A handwheel on a crystal furnace drives an upright shaft through a bevel box. This part carries box and wheel on the machine's column. Datum: the upright shaft's axis and the box's underside.

- Column: its flat side lies 20 mm left of the axis and begins 65 mm behind it. M6 threads are 75 and 90 mm behind the axis, 25 mm below the datum. The column's foot steps out 101 mm behind.
- Bevel box: 44 mm square, standing on this part, with two M5 threads 28 mm apart along the wheel's axis.
- Wheel housing: points forward, turned 27° to the right. Its flat foot is level with the box's underside, 52 mm wide, and ends 150 mm out; M6 threads at 88 and 124 mm.
- Load: the box is rated at 4 N m. At the handle's 55 mm radius that is 73 N, acting 237 mm out.
- Quantity: 20 a year.

The handle hangs far in front of a narrow fixing, so bending is the main load. The bracket is a 14 mm plate with a tail that lies against the column's side. The weakest place is the neck before the tail, 14 x 14 mm. The handle acts 278 mm in front of it: 73 N x 0.278 m = 20 N m, and 20,300 / 457 mm³ = 44 MPa. Twist adds to that, but S235 yields at 235 MPa.

The tail reaches 20 mm below the plate to take the two M6 screws. They are only 15 mm apart, so the load puts 21.4 N m / 0.015 m = 1.4 kN across each. The tail ends 4 mm before the column's foot.

The arm is 56 mm wide, 2 mm more than the housing's foot on each side. One flat top carries both box and housing, which keeps their shafts in line. Their screws come from below.

It is milled from a block: plate and tail are one piece, with no weld to distort that top.

The model, in CadQuery:

```python
"""Wheel bracket. The bevel box stands over its origin, which is on the plate's underside, 14 mm below the brief's datum; its arm runs along x, and its tail lies on the column's side."""

from math import cos, radians, sin
import cadquery as cq


def polar(r, angle):
    return r * cos(radians(angle)), r * sin(radians(angle))


def about(middle, half):
    return middle - half, middle + half


CLEAR = {4: 4.5, 5: 5.5, 6: 6.6, 8: 9, 10: 11, 12: 13.5, 16: 17.5}
BEVEL_HALF = 22
BEVEL_SCREWS = about(0, 14)
COLUMN_X = 70
COLUMN_FRONT = 150
SCREW_Y = 85
SHAFT_X = 90
FAST_WHEEL_Z = 1762
FAST_WHEEL_ANGLE = -63
WHEEL_BRACKET_T, WHEEL_HOUSING, WHEEL_HOUSING_SCREWS = 14, (45, 150), (88, 124)
WHEEL_BRACKET_Z = FAST_WHEEL_Z - BEVEL_HALF - WHEEL_BRACKET_T
WHEEL_BRACKET_SCREWS = (160, 175)

WHEEL_BRACKET = cq.Location((SHAFT_X, SCREW_Y, WHEEL_BRACKET_Z), (0, 0, 1), FAST_WHEEL_ANGLE)


def on_column(out, y, z=WHEEL_BRACKET_Z):
    return (WHEEL_BRACKET.inverse * cq.Location((COLUMN_X + out, y, z))).toTuple()[0]


tail = [on_column(*point)[:2] for point in ((14, COLUMN_FRONT + 3), (14, 182), (0, 182), (0, COLUMN_FRONT + 3))]
bends = [on_column(14, 148)[:2], on_column(0, 135)[:2]]

bracket = (
    cq.Workplane("XY")
    .polyline([
        (0, -28), (WHEEL_HOUSING[1], -28), (WHEEL_HOUSING[1], 28), (-26, 28),
        bends[0], *tail[1:3], bends[1],
    ])
    .close()
    .extrude(WHEEL_BRACKET_T)
    .edges("|Z and >X")
    .fillet(3)
    .edges(
        cq.selectors.NearestToPointSelector((*bends[0], WHEEL_BRACKET_T / 2))
        + cq.selectors.NearestToPointSelector((*bends[1], WHEEL_BRACKET_T / 2))
    )
    .fillet(12)
)
bracket = bracket.union(cq.Workplane("XY").polyline(tail).close().extrude(-20))

column_side = cq.Plane(
    origin=on_column(0, 0, WHEEL_BRACKET_Z - 11),
    xDir=(*polar(1, 90 - FAST_WHEEL_ANGLE), 0),
    normal=(*polar(1, -FAST_WHEEL_ANGLE), 0),
)
bracket = bracket.cut(
    cq.Workplane(column_side)
    .pushPoints([(y, 0) for y in WHEEL_BRACKET_SCREWS])
    .circle(CLEAR[6] / 2)
    .extrude(14)
)
bracket = bracket.cut(
    cq.Workplane("XY")
    .pushPoints([(x, 0) for x in BEVEL_SCREWS])
    .circle(CLEAR[5] / 2)
    .extrude(WHEEL_BRACKET_T)
)
bracket = bracket.cut(
    cq.Workplane("XY")
    .pushPoints([(x, 0) for x in WHEEL_HOUSING_SCREWS])
    .circle(CLEAR[6] / 2)
    .extrude(WHEEL_BRACKET_T)
)

result = bracket
```
